A carrying handle folds flush into the roof of a 17 kg cabinet. This part is the recess that it lies in and pivots on.

Datum: the underside of the 1.5 mm roof, at the middle of its 104 x 67 mm cut-out.
- Handle: a loop 98 mm wide and 14 mm thick. Its pivot axis runs across, 25.5 mm behind the middle and 3.5 mm below the datum. It reaches 7 mm behind the axis and 57.5 mm ahead of it.
- It turns on two 4 mm pins that stick out at its sides, and rests on rubber stops whose feet are 13.5 mm below the datum.
- Four M4 screws on 112 x 84 mm pass through roof and part; a trim frame with a 100 x 66 mm opening lies on top.
- Free depth: 19 mm below the datum.
- Pull: 250 N upward, shared by the pins.
- In full view, and rubbed by the handle.
- Yearly need: 400.

The recess has to hold two pins and pass 250 N into the roof. It is a folded tray of 1.5 mm stainless 304, since paint would wear off under the handle.

Inside it measures 100 x 66 mm, which leaves 1 mm beside the loop, and its floor lies 13.5 mm below the roof for the stops. Two long walls fold outward into rims 126 mm wide under the roof. A pull presses these rims against the sheet instead of hanging on the screws.

The pins sit in 4.3 mm holes in the end cheeks. Above each hole 2.5 mm of metal remains: 125 / (2 x 2.5 x 1.5) = 17 MPa in shear. The cheeks have no rims of their own, so the four corners are TIG welded and carry the load across to the long walls.

The rims are folded first, then cheeks and walls.

CAD program (OpenSCAD, mm):

```openscad
// Handle pan. It is drawn with z = 0 on the underside of its floor, 15 mm below the underside of the roof, and y toward the rear.
// HEIGHT (the roof's top), PIVOT_Z and PAN_Z (the floor's underside) are measured from the ground that the cabinet stands on.

$fn = 96;
eps = 0.01;

SHEET = 1.5;
BEND_R = 1.5;
BEND_OUT = BEND_R + SHEET;
SEAM_GAP = 0.3;  // between flanges that are welded at a corner; the ground beads are left off
CLEAR = 4.5;  // M4
HEIGHT = 208;
BEZEL_W = 126;
BEZEL_D = 96;
BEZEL_T = 2;
POCKET_W = 100;
POCKET_D = 66;
HANDLE_SCREWS = [112, 84];
BAIL_T = 14;
PIVOT_D = 4;
PIVOT_PLAY = 0.3;
BUMPER_H = 3;
PIVOT_Y = POCKET_D / 2 - BAIL_T / 2 - 0.5;
PIVOT_Z = HEIGHT + BEZEL_T - BAIL_T / 2;
PAN_Z = PIVOT_Z - BAIL_T / 2 - BUMPER_H - SHEET;

across = POCKET_W - 2 * BEND_R;
along = POCKET_D - 2 * BEND_R;
// the corners are TIG welded, and carry the pins' load to the rims; the beads are left off
wide = POCKET_W - SEAM_GAP;
deep = POCKET_D - SEAM_GAP;

module corners(size) {
    for (j = [-1, 1], i = [-1, 1])
        translate([i * size[0] / 2, j * size[1] / 2, 0]) children();
}

// A quarter bend's arc, from the flat sheet up to the leg.
function arc(r) = [for (i = [0 : $fn / 4])
    let (a = -90 + i * 360 / $fn) [r * cos(a), BEND_OUT + r * sin(a)]];

function reversed(points) = [for (i = [len(points) - 1 : -1 : 0]) points[i]];

// The bend's section, with tabs that reach into the sheet and the leg.
module bend_section() {
    polygon(concat(
        [[-eps, 0]],
        arc(BEND_OUT),
        [[BEND_OUT, BEND_OUT + eps], [BEND_R, BEND_OUT + eps]],
        reversed(arc(BEND_R)),
        [[-eps, SHEET]]
    ));
}

// A bend and its leg, from a sheet's edge: on its underside, with x leading out of the sheet.
// leg: the leg's width. Children start at the leg's far edge.
module flange(width, length, leg, up = true) {
    translate([0, 0, up ? 0 : SHEET]) mirror([0, 0, up ? 0 : 1]) {
        rotate([90, 0, 0])
            linear_extrude(width, center = true) bend_section();
        translate([BEND_R, -leg / 2, BEND_OUT])
            cube([SHEET, leg, length]);
        translate([BEND_OUT, 0, BEND_OUT + length])
            rotate([0, -90, 0]) children();
    }
}

module pan() {
    difference() {
        union() {
            translate([-across / 2, -along / 2, 0])
                cube([across, along, SHEET]);
            for (side = [-1, 1]) {
                rotate([0, 0, 90 - side * 90])
                    translate([across / 2, 0, 0])
                        flange(along - SHEET, HEIGHT - PAN_Z - BEND_OUT - SEAM_GAP, deep);
                rotate([0, 0, side * 90])
                    translate([along / 2, 0, 0])
                        flange(across - SHEET, HEIGHT - SHEET - PAN_Z - 2 * BEND_OUT, wide)
                            flange(wide, (BEZEL_D - POCKET_D) / 2 - BEND_OUT, BEZEL_W, up = false);  // backs the roof
            }
        }
        corners(HANDLE_SCREWS)
            cylinder(d = CLEAR, h = HEIGHT);
        translate([0, PIVOT_Y, PIVOT_Z - PAN_Z])
            rotate([0, 90, 0])
                cylinder(d = PIVOT_D + PIVOT_PLAY, h = BEZEL_W, center = true);
    }
}

pan();
```
